A catapult carriage throws our 18 kg drone forward at 7 g, pushing with two fingers under the belly. This part takes one finger's push, 650 N, into the fuselage frame. It also supports the floor under the fuel tank.

Datum: the front former's rear face (x = 0, aft positive) and the floor's underside (z = 0, down positive).
- The front and rear formers are 4 mm plywood, with facing sides at x = 0 and 201. Each has an upright slot, 20 high and 3.2 wide, centred at z = 24.
- The 3 mm floor has slots 20 long at x = 24.5, 100.5 and 176.5.
- Two tank straps, 16 wide and 1 thick, pass under the floor at x = 53.5 and 147.5.
- The finger pushes at x = 24, centred at z = 64. The skin is at z = 59 there. The finger must stay outside it and leave aft.
- The slot in the skin is 5 mm wide.

600 a year.

A flat plate in line with the push does the whole job, so I laser-cut it from 3 mm 6061-T6 and tumble it.

The hook reaches to z = 68, 9 mm below the skin. After rounding, its rear face has a flat of about 5 x 3 mm for the finger, which gives 43 MPa. At its root it is 20 mm long, so bending and shear stay below 20 MPa. The face is raked, with its foot 2 mm further aft than its root, so the finger cannot slip off downward.

Just ahead of the hook, the plate's front edge butts against the front former. The push goes in there, at about 6 MPa on average on the plywood and more near the bottom, instead of travelling the length of the plate. Tabs through both formers and three through the floor locate the keel and spread the rest into glue.

Behind the hook the depth drops to about 40 mm. Four windows of 30 x 20 mm lighten the web, and 2 mm notches in the top edge let the straps pass.

The model, in CadQuery:

```python
"""Launch keel. It carries the tank floor. Its hook stands below the belly, so that the carriage's finger stays outside the skin and leaves aft.

Here x runs forward, y up and z through the plate's thickness. The brief's datum (x = 0, z = 0) lies at x = -499, y = -58.
"""

import cadquery as cq

THIN_PLY = 3
PLY = 4
FRONT_X = -497
TANK_X = -702
FLOOR_Z = -56.5
TAB_W = 20
KEEL_T = 3
KEEL_Z = -82
KEEL_BOTTOM = -100
KEEL_PITCH = 76
HOOK_X = -522
HOOK_ROOT = -118
HOOK_FOOT = -126
HOOK_RAKE = 2
HOOK_TOE = 12
STRAP_W, STRAP_T = 16, 1
TANK_MID = (FRONT_X + TANK_X) / 2
TANK_STRAPS = (TANK_MID + 47, TANK_MID - 47)


def spread(first, last, count):
    return [first + (last - first) * k / count for k in range(count + 1)]


KEEL_TABS = [TANK_MID + k * KEEL_PITCH for k in (1, 0, -1)]


def plates(width, height, *places):
    return cq.Workplane("XY").pushPoints(places).box(width, height, KEEL_T)


def window(at, width, height, radius=10):
    return plates(width, height, at).edges("|Z").fillet(radius)


front, rear, top = FRONT_X - PLY / 2, TANK_X + PLY / 2, FLOOR_Z - THIN_PLY / 2
keel = (
    cq.Workplane("XY", origin=(0, 0, -KEEL_T / 2))
    .polyline([
        (front, top), (rear, top), (rear, KEEL_Z - 14), (HOOK_X, KEEL_BOTTOM), (HOOK_X, HOOK_ROOT),
        (HOOK_X - HOOK_RAKE, HOOK_FOOT), (HOOK_X - HOOK_RAKE + HOOK_TOE, HOOK_FOOT), (front, HOOK_ROOT + 2),
    ])
    .close()
    .extrude(KEEL_T)
    .edges(cq.selectors.BoxSelector((rear - 1, HOOK_FOOT - 1, -1), (front + 1, KEEL_Z - 15, 1)))
    .fillet(2)
    .union(plates(FRONT_X - TANK_X + PLY, TAB_W, (TANK_MID, KEEL_Z)))
    .union(plates(TAB_W, THIN_PLY, *((x, FLOOR_Z) for x in KEEL_TABS)))
    .cut(plates(STRAP_W + 2, 2 * STRAP_T + 2, *((x, top) for x in TANK_STRAPS)))
)
for x in spread(TANK_MID + 44, TANK_MID - 70, 3):
    keel = keel.cut(window((x, KEEL_Z + 2), 30, 20, 8))

result = keel
```
